- Backbone of a wire rake that is drawn through cat litter, turned to scoop, and lifted out by hand for washing.
- Datum: the middle of the product, positions along the rod.
- Driven end: a slot 4.6 mm wide in a steel hub, from -204.8 to -215.0. Both the slot and the way into it are open at the top; that way is 6.4 mm wide.
- Free end: a plastic seat 6.4 mm wide, open at the top, from 202.6 to a closed end at 211.6. The rod turns in it.
- Wire loops are welded along the rod between -177 and 177.
- Torque 2.9 N m, all from the driven end; drag up to 30 N across the rod, spread along it.
- Urine, wet clay, frequent washing.
- Wanted: 30,000 a year.

The open seats leave room for a 6 mm bar, and I use all of it, since stiffness grows with the fourth power. Cold-drawn stainless 304 welds well to the wires and survives washing.

Drag of 30 N over a 410 mm span bends it at about 73 MPa and bows it some 2 mm. The torque winds the far end up by about 3.5 degrees, which the rake's working angle has to allow for.

To couple without tools, the driven end is a flat tang, 4.5 mm thick and 10 mm long. It drops into the 4.6 mm slot from above. This is the weakest section, at roughly 115 MPa in shear, which drawn bar bears. The other end stays round and turns in its seat.

The rod is 425.4 mm long, which leaves 1.0 mm of end play: 0.8 mm at the free end, and 0.2 mm between the tang's shoulder and the hub's face, which meet before the tang reaches the end of its slot. Both ends are turned and chamfered 0.4 mm, and the tang is milled from both sides.

CAD program (CadQuery, mm):

```python
"""Rake rod. Along z; the tang at -z drops into the hub's slot."""

import cadquery as cq

SIDES = (-1, 1)
SHAFT_CHAMFER = 0.4
RAKE_D = 6
RAKE_ENDS = (-214.6, 210.8)
TANG_T, TANG_L = 4.5, 10

rod = (
    cq.Workplane("XY", origin=(0, 0, RAKE_ENDS[0]))
    .circle(RAKE_D / 2)
    .extrude(RAKE_ENDS[1] - RAKE_ENDS[0])
    .edges("%CIRCLE")
    .chamfer(SHAFT_CHAMFER)
)

flats = (
    cq.Workplane("XY", origin=(0, 0, RAKE_ENDS[0]))
    .pushPoints([(i * (TANG_T / 2 + RAKE_D) / 2, 0) for i in SIDES])
    .rect(RAKE_D - TANG_T / 2, 2 * RAKE_D)
    .extrude(TANG_L)
)

result = rod.cut(flats)
```
